Job: close the service opening over a battery bay in a small boat's deck, under a weather cover that is often open in rain.

- Opening: 180 × 480 mm, corner radius 30, in a flat ASA deck. Its centre is the datum.
- Twelve M6 threaded inserts surround it: at x = ±102 with y = 0, ±100 and ±200, and at (0, ±252). Their 13 mm heads stand 1.5 mm above the deck.
- A closed-cell gasket, 2.2 mm thick when free, lies on the deck and is cut to this part's outline.
- A fuse holder begins at y = 285.
- It is removed for every battery change, with a hand tool.
- A hand may lean on it; nobody stands on it.
- Temperature swing about 40 °C, salt air.

Yearly need: 24.

The lid must squeeze a gasket evenly and keep its holes in line with inserts up to 504 mm apart. Aluminium on an ASA deck would shift 504 × 72 × 10⁻⁶ × 40 = 1.5 mm between the end screws, more than 6.6 mm holes allow an M6 screw. So the lid is ASA like the deck, routed from 5 mm sheet; under a laser, ASA melts at the edge and gives off hydrogen cyanide.

It measures 228 × 528 mm: a lap of 24 mm all round, with the screws 12 mm from its edge. The corner radius of 54 mm keeps that lap constant round the opening's corners. It ends at y = 264, 21 mm short of the fuse holder. Screwed down, it lands on the insert heads, which stop the gasket at 1.5 mm however hard the screws are turned. The longest gap between screws is 114 mm, at the corners.

CAD program (CadQuery, mm):

```python
"""Hatch lid."""

import cadquery as cq

CLEAR = {4: 4.5, 5: 5.5, 6: 6.6, 8: 9, 10: 11}
HATCH = (180, 480)
HATCH_R = 30
LID_LAP = 24
LID_T = 5
LID_SCREWS = [*((x, y) for x in (-102, 102) for y in range(-200, 201, 100)), (0, -252), (0, 252)]
t = LID_T
hole = CLEAR[6]

plate = (
    cq.Workplane("XY")
    .rect(HATCH[0] + 2 * LID_LAP, HATCH[1] + 2 * LID_LAP)
    .extrude(t)
    .edges("|Z")
    .fillet(HATCH_R + LID_LAP)
    .faces(">Z")
    .workplane(origin=(0, 0, t))
    .pushPoints(LID_SCREWS)
    .hole(hole)
)

result = plate
```
